This part fills the room above and beside a 2.5 inch drive in a 3.5 inch tray, ties the tray's walls together and carries a sprung retainer. Datums: drive's connector end (x), tray middle (y, right positive), drive base (z).

- Walls: 0.61 thick, inner faces at y ±50.9 and, at the front, x 149.4. M3 countersunk screws enter at z 6.35: x 28.5 and 130.1 left, 130.1 right.
- Right wall: a slot at z 15.2 to 16.2, open at the rear and ending at x 12.9, lets you tie it in. Rail hooks stand 1.1 inside it from z 16.2 up, at x 24 to 30.5, 77 to 83.5 and 138.6 to 145. Outside the wall, the rail is slit at the same height from its rear end to x 17.5, and its outer face is at y 55. Light pipes above and below the slit reach back to x -1.8.
- Drive: y -19 to 50.9, x 0 to 100.5, up to z 15. It mustn't slide forward, and a finger must reach it from above.
- Retainer: guided by a 3 mm rod at y -29.5, z 15.7, x 4 to 100.8. It rocks at y -22, z 15.3, and hangs there from x 36 to 67.

Stay below z 26. 200,000 a year, cheap and light.

Nobody sees or handles this part much, so it is pre-galvanised steel, 0.76 thick, from a progressive die.

The deck lies at z 15.3, 0.3 above the tallest drive. At the left it steps up to a channel 23.7 high, which gives the retainer and its rod room to move. Three ears bent down from the channel hold the rod in 3.25 holes. A notch in the deck lets the retainer's hanger through, and the deck beside it carries the hanger.

Legs run down to the three screws. Extruded collars make 1.56 mm of thread there, about three turns of M3, without nuts.

A hook at the right rear corner reaches round the wall through its slot. The bracket is therefore lowered 19 mm behind its place and slid forward, and two notches in the deck's edge pass the rear two of the rail's hooks on the way down.

A tab bent down at x 101 stops the drive. The window, about 84 by 59, lets a finger push it out and saves weight. Beads 0.5 high stiffen what is left.

CAD program (CadQuery, mm):

```python
"""Bracket."""

import cadquery as cq

BIG_WIDTH, SIDE_HOLES, SIDE_Z = 101.6, (28.5, 70.1, 130.1), 6.35  # SFF-8301, 3.5 inch drive
SMALL_HEIGHT = 15
SCREW_D = 3
T = 0.61
INNER = BIG_WIDTH / 2 + 0.1
OUTER = INNER + T
HOOK_X = (26, 79, 140.5)
HOOK_LENGTH = 4.5
HOOK_SLIDE = 2
COLLAR = 0.8
BT = 0.76
BRACKET_X, DECK, CHANNEL_TOP, STEP_Y = (4, 148.5), SMALL_HEIGHT + 0.3, 23.7, -23.6
WINDOW = [(14, -15.5), (97.8, -15.5), (97.8, 4.5), (92.8, 19.5), (92.8, 43.3), (14, 43.3)]
STOP_X, STOP_WINDOW = 101, (117, 8.3, 25.4)
EAR_X, EAR_Y = (70.5, 100), (-37.7, -26.4)
FLANGE_X = 104
TIE_X, TIE_Y, TIE_SLIDE = (6, 12.5, 17), 54.6, 19  # the deck's hook through the right wall: rear, throat and nose
BEAD = (1.6, 0.5)
DECK_BEADS = [((7.8, -13.5), (7.8, 47.2)), ((26, 46.5), (97, 46.5)), ((96.6, 28), (96.6, 42.2))]  # parted at the corner
WALL_BEAD = (37, 119, 18.3)
ROD_Y = -29.5
ROD_Z = 15.7
ROD_D = 3
ROD_HOLE = ROD_D + 0.25
TAB_X = (38.5, 64.5)  # the notch in the deck for the retainer's hanger
HANGER_LUG = 2.5
HANGER_Z = (DECK + BT + 0.25, 18.4)


def side_plane(y):
    """Sketches on it are in x and z; its normal is -y."""
    return cq.Workplane("XZ", origin=(0, y, 0))


def level(z):
    """A horizontal workplane at a height."""
    return cq.Workplane("XY", origin=(0, 0, z))


def span(u0, u1, v0, v1, radius):
    """A rounded rectangle between two pairs of coordinates."""
    middle = ((u0 + u1) / 2, (v0 + v1) / 2)
    return cq.Sketch().push([middle]).rect(abs(u1 - u0), abs(v1 - v0)).reset().vertices().fillet(radius).reset()


def outline(points, radii):
    """A polygon with a radius at each corner."""
    shape = cq.Sketch().polygon([*points, points[0]])
    for point, radius in zip(points, radii):
        if radius:
            shape = shape.reset().vertices(cq.NearestToPointSelector((*point, 0))).fillet(radius)
    return shape.reset()


def strip(middle, thickness):
    """The section of a strip that is bent at right angles about its middle line; the inside radii are one thickness."""
    points = [cq.Vector(*p) for p in middle]
    ways = [(b - a).normalized() for a, b in zip(points, points[1:])]
    sides = []
    for half in (thickness / 2, -thickness / 2):
        shifts = [way.cross(cq.Vector(0, 0, half)) for way in ways]
        side = [(points[0] + shifts[0], 0)]
        for point, before, after, way in zip(points[1:], shifts, shifts[1:], ways[1:]):
            side.append((point + before + after, thickness if before.dot(way) > 0 else 2 * thickness))
        side.append((points[-1] + shifts[-1], 0))
        sides.append(side)
    corners = sides[0] + sides[1][::-1]
    return outline([(p.x, p.y) for p, _ in corners], [radius for _, radius in corners])


def bent_strip(axis, start, end, middle, thickness, corner=0):
    """A bent strip from start to end along an axis; corner rounds the two corners of its far end."""
    sheet = cq.Workplane("YZ", origin=(start, 0, 0)) if axis == "x" else side_plane(end)
    bent = sheet.placeSketch(strip(middle, thickness)).extrude(end - start)
    if corner:
        tips = [sheet.plane.toWorldCoords((*middle[-1], along)) for along in (0, end - start)]
        edges = [bent.edges(cq.NearestToPointSelector(tip.toTuple())).val() for tip in tips]
        bent = bent.newObject(edges).fillet(corner)
    return bent


def tapped_collar(body, x, side, thickness):
    """Adds an extruded M3 collar to the inside of a leg."""
    face = cq.Workplane("XZ", origin=(x, side * (half - thickness), SIDE_Z))
    collar = face.circle((SCREW_D + thickness) / 2).extrude(side * COLLAR)
    return body.union(collar).cut(face.circle(SCREW_D / 2).extrude(2, both=True))


def bead(body, plane, start, end, width, height, thickness):
    """Presses a stiffening bead out of the plane face of a sheet."""
    run = cq.Vector(*end) - cq.Vector(*start)
    foot = (
        cq.Workplane(plane)
        .center((start[0] + end[0]) / 2, (start[1] + end[1]) / 2)
        .slot2D(run.Length + 2 * height, width + 2 * height, 90 if run.x == 0 else 0)
        .extrude(height, taper=45)
    )
    return body.union(foot).cut(foot.translate(plane.zDir * -thickness))


def bracket_screws():
    return [(SIDE_HOLES[0], -1), (SIDE_HOLES[2], -1), (SIDE_HOLES[2], 1)]


rear, front = BRACKET_X
half, deck, top, step = BIG_WIDTH / 2, DECK + BT / 2, CHANNEL_TOP - BT / 2, STEP_Y - BT / 2
wall, relief = half - BT / 2, 2 * BT + 0.4
bracket = bent_strip("x", rear, front, [(-wall, DECK), (-wall, top), (step, top), (step, deck), (half - 3, deck)], BT)

# the deck's right edge, with a hook that reaches round the tray's right wall
back, throat, nose = TIE_X
inside, outside = half - 0.2, OUTER + 0.1
edge_plate = level(DECK).placeSketch(
    outline([(rear, 45), (FLANGE_X - 1, 45), (FLANGE_X - 1, half), (nose + 2, half), (nose, inside), (throat, inside), (throat, outside),
             (nose - 2, outside), (nose, outside + 0.6), (nose, TIE_Y), (back, TIE_Y), (back, half), (rear, half)],
            (0, 0, 0, 0, 0, 0.4, 0.4, 0, 0.4, 0.8, 0.8, 0.4, 1))
).extrude(BT)
# notches pass the right rail's hooks as the bracket goes in
for x in HOOK_X[:2]:
    notch = span(x + TIE_SLIDE - HOOK_SLIDE - 0.4, x + TIE_SLIDE + HOOK_LENGTH + 1, half - 1.3, 60, 0.4)
    edge_plate = edge_plate.cut(level(DECK - 1).placeSketch(notch).extrude(BT + 2))
bracket = bracket.union(edge_plate)

# legs that take the screws, at the 3.5 inch drive's side holes
left_legs = outline([(rear, 0.4), (35, 0.4), (35, DECK - 0.5), (121, DECK - 0.5), (121, 0.4), (front, 0.4), (front, DECK), (rear, DECK)],
                    (1.5, 3, 5, 5, 3, 1.5, 0, 0))
bracket = bracket.union(side_plane(-wall).placeSketch(left_legs).extrude(BT / 2, both=True))
bracket = bracket.union(bent_strip("x", FLANGE_X, front, [(half - 4, deck), (wall, deck), (wall, 10)], BT, corner=1.5))
right_leg = outline([(121, 1.5), (front, 1.5), (front, 12), (121, 12)], (3, 1.5))
bracket = bracket.union(side_plane(wall).placeSketch(right_leg).extrude(BT / 2, both=True))
for x, side in bracket_screws():
    bracket = tapped_collar(bracket, x, side, BT)

# windows in the deck, and the drive's front stop
(left, right), edge = TAB_X, WINDOW[0][1]
window = outline([WINDOW[0], (left, edge), (left, STEP_Y - BT), (right, STEP_Y - BT), (right, edge), *WINDOW[1:]],
                 (3, 2.5, 0, 0, 2.5, 4, 6, 6, 4, 3))
for opening in (window, span(STOP_X - BT - 0.4, *STOP_WINDOW, 0.4)):
    bracket = bracket.cut(level(DECK).placeSketch(opening).extrude(relief))
bracket = bracket.union(
    bent_strip("y", STOP_WINDOW[1] + 1, STOP_WINDOW[2] - 1, [(STOP_X - 3, deck), (STOP_X + BT / 2, deck), (STOP_X + BT / 2, 2.2)], BT, corner=2.5)
)

# the retainer's hanger comes in through the foot of the step
slot = span(left - HANGER_LUG - 0.5, right + HANGER_LUG + 0.5, DECK - 1, HANGER_Z[1] + 0.3, 0.4)
bracket = bracket.cut(side_plane(STEP_Y + BT).placeSketch(slot).extrude(2 * BT))

# three ears under the channel carry the rod
for opening in (
    span(EAR_X[0] - BT - 0.4, EAR_X[1] + relief, EAR_Y[0] - 1, STEP_Y + 1, 0.4),
    span(rear - 1, rear + relief, 2 * BT - half + 0.1, STEP_Y - 2 * BT - 0.1, 0.4),
):
    bracket = bracket.cut(level(CHANNEL_TOP - relief).placeSketch(opening).extrude(relief))
for x, way, ys in ((rear + BT / 2, 1, (2.7 - half, EAR_Y[1])), (EAR_X[0] + BT / 2, -1, EAR_Y), (EAR_X[1] + BT / 2, 1, EAR_Y)):
    bracket = bracket.union(bent_strip("y", *ys, [(x + way * 3, top), (x, top), (x, ROD_Z - 4.3)], BT, corner=2))
bracket = bracket.cut(cq.Workplane("YZ").center(ROD_Y, ROD_Z).circle(ROD_HOLE / 2).extrude(front))

deck_face = cq.Plane(origin=(0, 0, DECK + BT), xDir=(1, 0, 0), normal=(0, 0, 1))
for start, end in DECK_BEADS:
    bracket = bead(bracket, deck_face, start, end, *BEAD, BT)
wall_face = cq.Plane(origin=(0, BT - half, WALL_BEAD[2]), xDir=(1, 0, 0), normal=(0, 1, 0))
bracket = bead(bracket, wall_face, (WALL_BEAD[0], 0), (WALL_BEAD[1], 0), *BEAD, BT)

result = bracket
```
